- Job: the column of a pedestal that carries a palletizing robot. One per robot, 500 a year.
- Below: a 25 mm steel floor plate. Above: a 30 mm steel top plate. Both are rings, 1,040 mm outside and 560 mm bore, on one upright axis. Their inner faces are 845 mm apart.
- The column joins both plates permanently. Floor anchors stand on a 930 mm circle; keep 45 mm free inside that circle for tools.
- Holding its load still, the robot tips the top plate with up to 16.4 kN m. The column may tilt by 0.05 mrad at most, which is 0.16 mm at the robot's reach.
- In a crash: 54 kN m of tipping, or 51 kN m of twist.
- Indoors, wood dust.

Stiffness decides here, not strength. A round section suits a load that comes from any direction, so I use a tube 770 mm across. Its outer face lies 80 mm inside the anchor circle, and its wall lands well outside the plates' bore.

With a 12 mm wall, the section's second moment is about π x 379³ x 12 = 2.05 x 10⁹ mm⁴. Under 16.4 kN m the 845 mm column tilts by 0.03 mrad. A 6 mm wall would give 0.06 and fail. The crash moment causes only about 10 MPa.

The tube is S235, which welds readily to both plates. It is laser cut as a flat rectangle, rolled, and welded along one seam, for which the rolled ring leaves a gap of about 1.3 mm. The ends stay square and plain, since they simply stand against the plates. It weighs about 190 kg.

CAD program (build123d, mm):

```python
"""Pedestal tube. Rolled from plate; the gap is its welded seam."""

from build123d import *

PEDESTAL_H = 900
PEDESTAL_D, PEDESTAL_WALL, PEDESTAL_ARC = 770, 12, 359.8
TOP_PLATE_T = 30
FLOOR_PLATE_T = 25

with BuildPart() as tube:
    with BuildSketch(Plane.XZ), Locations((PEDESTAL_D / 2, 0)):
        Rectangle(PEDESTAL_WALL, PEDESTAL_H - FLOOR_PLATE_T - TOP_PLATE_T, align=(Align.MAX, Align.MIN))
    revolve(axis=-Axis.Z, revolution_arc=PEDESTAL_ARC)

result = tube.part
```
